The plastic surround of a robot's touch screen is held by four M4 countersunk screws that run to floating nuts behind a metal plate. Tightened on plastic, such screws work loose as it creeps. A distance piece is wanted at each screw.

- Plate face to the back of the surround: 27 mm.
- Surround: ABS, 3 mm thick, with a 10.5 mm hole at each screw.
- A flat bezel is taped over the holes, so nothing may stand proud of the surround's face.
- The plate's clearance holes are 8 mm.
- Screw head: 8.96 mm across, 90°. Clamping force about 2 kN.
- The piece stays with the surround when that comes off.
- 240 a year.

The screw should clamp metal only, so the boss has to fill the whole way from the plate to the screw's head. It is a round part, turned from 16 mm bar in 6061-T6.

The 16 mm body is 26.96 mm long and stands on the plate. Its edge is broken by 0.5 mm, which leaves a foot 15 mm across. That covers the 8 mm hole with 3.5 mm to spare all round, and still 1.5 mm when the nut has floated fully. Under 2 kN its foot, round that hole, sees about 16 MPa.

A 10.4 mm spigot, 3 mm long, fits the surround's hole and ends level with its face. The shoulder behind it gives a ring to bond to the plastic, so boss and surround come off together.

The countersink is cut into the spigot's end, so the head sinks fully and the bezel lies flat. With the spigot's edge broken, it leaves 0.4 mm of flat rim. The 4.8 mm through-hole lets the cone centre the screw.

The model, in build123d:

```python
"""Face boss."""

from build123d import *

WALL = 3


def outline(points, grow=0):
    """A polygon; a third number at a corner is its radius."""
    turn = sum(a[0] * b[1] - a[1] * b[0] for a, b in zip(points, points[1:] + points[:1]))
    with BuildSketch() as sketch:
        Polygon(*[p[:2] for p in (points if turn > 0 else points[::-1])], align=None)
        for p in points:
            if len(p) > 2 and p[2]:
                fillet(sketch.vertices().sort_by_distance(p[:2])[0], p[2])
        if grow:
            offset(amount=grow, kind=Kind.INTERSECTION)
    return sketch.sketch


FACE_SPIGOT = 10.5
SUNK_HEAD = {3: (6.72, 2), 4: (8.96, 2.5), 6: (13.44, 4)}                                      # across, key


def is_groove(steps, k):
    return 0 < k < len(steps) - 1 and steps[k][0] < min(steps[k - 1][0], steps[k + 1][0])


def contour(steps, inside=False, edge=0.5):
    """A turned outline (radius, z) from its steps (diameter, up to z, lead-in), with its edges broken."""
    points, z = [], 0
    for k, (d, end, *lead) in enumerate(steps):
        sign, r = -1 if inside else 1, d / 2
        before, after = (0 if not inside and is_groove(steps, k + j) and steps[k + 2 * j][0] > d else sign * (r - steps[k + j][0] / 2) if 0 <= k + j < len(steps) else 9 for j in (-1, 1))
        first, last = (min(lead[0] if lead else edge, rise) if d and rise > 0.6 else 0 for rise in (before, after))
        points += [(r - sign * first, z), (r, z + first)] if first else [(r, z)]
        points += [(r, end - last), (r - sign * last, end)] if last else [(r, end)]
        z = end
    return points


def section(outer, inner=None):
    """Half the section of a turned piece, in the plane XZ."""
    return Plane.XZ * outline(contour(outer) + contour(inner or [(0, outer[-1][1])], True)[::-1])


SHEET = 3.04
FACE_STANDOFF = 30
FACE_BOSS = [(16, FACE_STANDOFF - SHEET), (FACE_SPIGOT - 0.1, FACE_STANDOFF - SHEET + WALL, 0.3)]  # bonded into the fascia; its screw clamps metal alone
FIXING_HOLE = 4.8

with BuildPart() as boss:
    revolve(section(FACE_BOSS), Axis.Z)
    with Locations((0, 0, FACE_BOSS[-1][1])):
        CounterSinkHole(FIXING_HOLE / 2, SUNK_HEAD[4][0] / 2, None, 90)

result = boss.part
```
